Design a right-handed propeller for a ducted thruster on an inspection ROV: turned clockwise seen from behind, it drives ahead. Target: 40 N at 3,600 rpm for no more than 0.33 N m. It reverses all the time and must pull nearly as well backward.

Take the duct's mouth as zero and measure aft. The duct's bore is 81 mm. The hub fills the shaft from 13 to 31 mm, clamped between an M4 cap nut in front and a 13 mm collar behind. The shaft there is 4.94 mm across with a flat 1.6 mm from its axis. Fixed arms begin at 40 mm.

It works in sea water with sand and weed. Quantity: 400 a year.

Three blades on a 12.8 mm hub fill the duct to 78 mm, which leaves 1.5 mm at the tips. The pitch is 56 mm. Because it reverses, each blade is thickest in mid-chord and alike toward both edges.

At 400 a year, glass-filled PBT pays for a mould, takes up little water and does not corrode. Each blade spans 76°, so the three never overlap and the mould opens straight, without slides. Hub and bore have draft from the middle toward both ends.

The root is the weak place. One blade's share is about 11 N square to its face, 20 mm out from the hub. On a section of about 7.3 mm³ that gives 30 MPa, well within the material. A 0.8 mm fillet eases the corner.

The D-shaped bore takes the torque on the shaft's flat, which lies between two blades. The gate sits in a 0.6 mm notch of the front face, so its stub cannot lift the nut.

CAD program (CadQuery, mm):

```python
"""Right-hand propeller. z is 0 at the duct's mouth and points ahead, so what lies aft is negative."""

import math
import cadquery as cq

PROP_D, PROP_PITCH, BLADES, BLADE_SPAN = 78, 56, 3, 76  # 40 N and 0.33 N m at 3,600 rpm
BLADE_TURN = 60  # the flat of the bore lies between two blades
HUB_D, HUB_FRONT, HUB_BACK = 13, -13, -31
BLADE_Z = (HUB_FRONT + HUB_BACK) / 2
SEAT_D = 5
SHAFT_FLAT = 1.6
GATE_SUNK = 0.6
PROP_GATE = (4, 3)


def polar(r, angle):
    return r * math.cos(math.radians(angle)), r * math.sin(math.radians(angle))


def blade_height(angle, hand):
    return BLADE_Z + hand * PROP_PITCH * angle / 360


def radial_section(points, angle):
    return cq.Wire.makePolygon([cq.Vector(*polar(r, angle), z) for r, z in points], close=True)


def bore_section(z):
    """The D of the shaft's seat, which widens by 0.6 degrees from the middle to both ends."""
    grow = abs(z - BLADE_Z) * math.tan(math.radians(0.6))
    r, flat = SEAT_D / 2 + 0.03 + grow, SHAFT_FLAT + 0.06 + grow
    h = math.sqrt(r**2 - flat**2)
    return (
        cq.Workplane("XY", origin=(0, 0, z))
        .moveTo(flat, -h)
        .lineTo(flat, h)
        .threePointArc((-r, 0), (flat, -h))
        .close()
        .val()
    )


def at_root(edge):
    """True for the curves in which the faces of the blades meet the hub."""
    ends = (edge.startPoint(), edge.endPoint())
    return (
        edge.geomType() not in ("LINE", "CIRCLE")
        and edge.Length() > 3
        and all(math.hypot(p.x, p.y) < HUB_D / 2 for p in ends)
    )


hand = 1

root, tip, reach = 3.6, 1.5, BLADE_SPAN / 2 + 4
sections = []
for k in range(-3, 4):
    z, t = blade_height(k * reach / 3, hand), (1 - 0.42 * (k / 3) ** 2) / 2
    sections.append(radial_section([(4, z - t * root), (42, z - t * tip), (42, z + t * tip), (4, z + t * root)], k * reach / 3))

paddle = (
    cq.Workplane("XY", origin=(0, 0, HUB_BACK))
    .lineTo(*polar(PROP_D / 2, -BLADE_SPAN / 2))
    .threePointArc((PROP_D / 2, 0), polar(PROP_D / 2, BLADE_SPAN / 2))
    .close()
    .extrude(HUB_FRONT - HUB_BACK)
    .edges("|Z")
    .edges(">X")
    .fillet(13)
)
blade = cq.Workplane(obj=cq.Solid.makeLoft(sections)).intersect(paddle)

screw = (
    cq.Workplane("XZ")
    .polyline([(0, HUB_FRONT), (HUB_D / 2 - 0.2, HUB_FRONT), (HUB_D / 2 - 0.1, BLADE_Z), (HUB_D / 2 - 0.2, HUB_BACK), (0, HUB_BACK)])
    .close()
    .revolve(360, (0, 0, 0), (0, 1, 0))
)
for i in range(BLADES):
    screw = screw.union(blade.rotate((0, 0, 0), (0, 0, 1), BLADE_TURN + i * 360 / BLADES))
screw = screw.edges().filter(at_root).fillet(0.8)

bore = cq.Solid.makeLoft([bore_section(z) for z in (HUB_BACK - 1, BLADE_Z, HUB_FRONT + 1)], True)
gate_notch = cq.Workplane("XY", origin=(0, 0, HUB_FRONT - GATE_SUNK)).box(
    HUB_D, PROP_GATE[1] + 0.8, GATE_SUNK, centered=(False, True, False)
)

result = screw.cut(cq.Workplane(obj=bore)).cut(gate_notch)
```
